- At each end of a drone's spray boom, a nozzle housing in two halves sits on the tube. This part keeps the halves closed round the tube at their inner end.
- Datum: the housing's inner end face, on the tube's axis.
- From that face the halves form a spigot, 39.6 mm in diameter and 10 mm long.
- Boom tube: aluminium, 22 mm outside, 1 mm wall, running on inward. The part is threaded over its free end and slid up to the housing.
- A 6 mm hose runs inside the tube, so nothing may enter it.
- It must stay put under rotor vibration, yet come off to open the housing.
- It hangs far out, so mass counts. Spray mist and washing.
- 200 a year.

A ring over the spigot holds both halves at once. The mouth is 40 mm in bore and 10 mm deep, with a 5 mm wall round it. A short ring could tilt and creep off, so the collar runs on for 54 mm and ends in a second bore, 22.3 mm, that guides it on the tube.

Between the two it is hollow, with a wall of 3 mm, or 1.8 under the flutes, to spare mass at the boom's end. That cavity, wider than its mouth, rules out a simple mould, while sintered PA12 makes it in one piece and the powder leaves through the mouth. Without a drain, spray and washing water that seep in along the tube would lie at least 2 mm deep behind the mouth's lip. So an 8 mm hole goes through the wall opposite the screw, 26 mm from the housing's face, and the collar is fitted with the screw on top. A 4 mm hole could stay shut: surface tension holds up to about 6 mm of water in it, and the cavity's 2 mm and the wall's 3 mm make only 5. In an 8 mm hole it holds less than 2 mm.

An M4 set screw locks it, with a nylon patch on its thread, as vibration would shake a plain one loose. The screw sits in a metal insert, in a boss on the inside of the wall, because a thread in nylon would wear. Its flat end, 2.5 mm across, presses on the tube without piercing it, so the hose stays safe, provided that it is tightened to only 0.5 N m beyond the patch's drag. That gives about 625 N, or 80 MPa of shear in the tube's 1 mm wall; the 2 N m usual for M4 would give 320 MPa, and 6061-T6 shears at about 200. The outside is 50 mm across, tapers towards the boom and has ten shallow flutes.

CAD program (build123d, mm):

```python
"""Tip collar."""

import math
from build123d import *

CLEAR = {3: 3.4, 4: 4.5, 5: 5.5, 6: 6.6}
PRINT_PLAY = 0.3  # of a tube in a sintered bore
BOOM_D = 22
TIP_SPIGOT = 10
NUT_D, NUT_L, NUT_FLUTES, NUT_SCREW, NUT_DRAIN = 50, 54, 10, 26, 8
INSERT_D, INSERT_L, INSERT_TOP = 5, 6, 24


def Round(d, low, high, mode=Mode.ADD):
    """A cylinder of diameter d along z, from low to high."""
    return BasePartObject(Solid.make_cylinder(d / 2, high - low, Plane.XY.offset(low)), mode=mode)


def outline(points, plane=Plane.XZ, radius=0):
    with BuildSketch(plane) as sketch:
        Polygon(*points, align=None)
        if radius:
            fillet(sketch.vertices(), radius)
    return sketch.sketch


def around(d, count, start=0):
    return [(d / 2 * math.cos(a), d / 2 * math.sin(a)) for a in (math.radians(start + 360 * k / count) for k in range(count))]


def facing(at, way):
    return Location(Plane(at, z_dir=way))


X = Vector(1, 0, 0)

r, bore = NUT_D / 2, (BOOM_D + PRINT_PLAY) / 2
with BuildPart() as collar:
    revolve(outline([(r - 5, 0), (r - 1, 0), (r, 1), (r, NUT_L - 12), (r - 8, NUT_L), (bore, NUT_L), (bore, NUT_L - 6), (r - 8, NUT_L - 6), (r - 3, NUT_L - 13),
                     (r - 3, TIP_SPIGOT + 2), (r - 5, TIP_SPIGOT)]), Axis.Z)
    with Locations(facing((0, 0, NUT_SCREW), X)):
        Round(INSERT_D + 5, bore + 2, r - 1.5)
        Round(CLEAR[4], 0, r + 1, Mode.SUBTRACT)
        Round(INSERT_D, INSERT_TOP - INSERT_L, r + 1, Mode.SUBTRACT)
        Round(NUT_DRAIN, -r - 1, 0, Mode.SUBTRACT)  # it lies lowest when the screw is on top
    with Locations(*around(NUT_D + 8, NUT_FLUTES, 180 / NUT_FLUTES)):
        Round(10.4, 6, NUT_L, Mode.SUBTRACT)

result = collar.part
```
